A low-voltage coil has two conductor layers with air ducts between them at front and rear. This part separates the layers and is the surface on which the second is wound. Datum: coil centre, z up, front at -y.

- Inside, it touches the first layer at x = ±39.7 mm and rests on duct sticks at y = ±86.2 mm.
- The second layer lies directly on it, from z = -86 to 86 mm.
- At the front the conductor crosses outward between x = -14 and 14 mm, z = 78.8 to 86 mm.
- End supports press the conductors from z = ±102 mm and must not bear on this part.
- Up to 120 V between layers; 10 kV impulse on the transformer.
- Average winding temperature up to 190 °C.
- 6,000 a year.

Aramid paper suits 190 °C and can be wound in place on the mandrel, so it takes the coil's shape without a joint or a tool. A build of 0.4 mm separates the 120 V between layers and takes little width.

The tube measures 79.4 x 172.4 mm inside, with 9 mm corners round which the next conductor bends. It is 200 mm high. That leaves a 14 mm margin beyond the conductors at each end, against creepage, and keeps the paper 2 mm short of each end support. The supports therefore press the turns alone.

The crossing conductor needs an opening. A slot 34 mm wide and 8.2 mm high in the front wall gives it 3 mm at each side and 1 mm below. The slot stops level with the end of the winding at z = 86 mm, so the upper margin stays whole. The impulse strength is proved on the finished coil.

The model, in FreeCAD:

```python
"""Secondary layer paper."""

import FreeCAD as App
import Part
from FreeCAD import Vector

LEG_W = 60
STACK = 130
WINDOW_H = 220
TUBE_PLAY, TUBE_T, TUBE_R = 1, 1.5, 3
WEDGE_T = 3
BLOCK_T = 8
MARGIN = 16
FILLER_PROUD = 2  # of tube, papers and sticks, so that blocks and wedges press the turns alone
SECONDARY_T, SECONDARY_TURN = 7.2, 8.2  # build of a layer and height of a turn, with 0.2 of wrap on each strand
PRIMARY_T = 4
PAPER_T, BARRIER_T = 0.4, 1
DUCT = 9.5  # air duct between two layers, at the front and at the back
CROSSOVER_SLOT = 34
WRAPS = (  # after each duct: corner radius, paper, layer
    (9, PAPER_T, SECONDARY_T),
    (13, BARRIER_T, PRIMARY_T),
    (16, PAPER_T, PRIMARY_T),
    (19, PAPER_T, PRIMARY_T),
    (21, PAPER_T, PRIMARY_T),
)
COIL_H = WINDOW_H - 2 * BLOCK_T
PAPER_H = COIL_H - 2 * FILLER_PROUD
WINDING_H = COIL_H - 2 * MARGIN


def grown(outline, by):
    """An outline of the coil (half width, half depth, corner radius), further out all round."""
    return tuple(size + by for size in outline)


def coil_build():
    """From the leg outward: inner outline and thickness of each paper (the tube is the first), and of the layer on it."""
    papers = [((LEG_W / 2 + TUBE_PLAY, STACK / 2 + WEDGE_T, TUBE_R), TUBE_T)]
    layers = [(grown(*papers[0]), SECONDARY_T)]
    for corner, paper, layer in WRAPS:
        half_width, half_depth, _ = grown(*layers[-1])
        papers.append(((half_width, half_depth + DUCT, corner), paper))
        layers.append((grown(*papers[-1]), layer))
    return papers, layers


PAPERS, _ = coil_build()


def rounded_block(outline, height):
    """A block centred on the origin, with its upright edges rounded."""
    half_width, half_depth, corner = outline
    block = Part.makeBox(2 * half_width, 2 * half_depth, height, Vector(-half_width, -half_depth, -height / 2))
    upright = [e for e in block.Edges if abs(e.CenterOfMass.z) < 1e-6]
    return block.makeFillet(corner, upright)


def coil_ring(outline, thick, height):
    return rounded_block(grown(outline, thick), height).cut(rounded_block(outline, height))


paper = PAPERS[1]
slotted_end = 1

tube = coil_ring(*paper, PAPER_H)
if slotted_end:
    slot_z = slotted_end * (WINDING_H - SECONDARY_TURN) / 2
    slot = Part.makeBox(
        CROSSOVER_SLOT,
        DUCT,
        SECONDARY_TURN,
        Vector(-CROSSOVER_SLOT / 2, -paper[0][1] - DUCT / 2, slot_z - SECONDARY_TURN / 2),
    )
    tube = tube.cut(slot)

result = tube
Part.show(result)
```
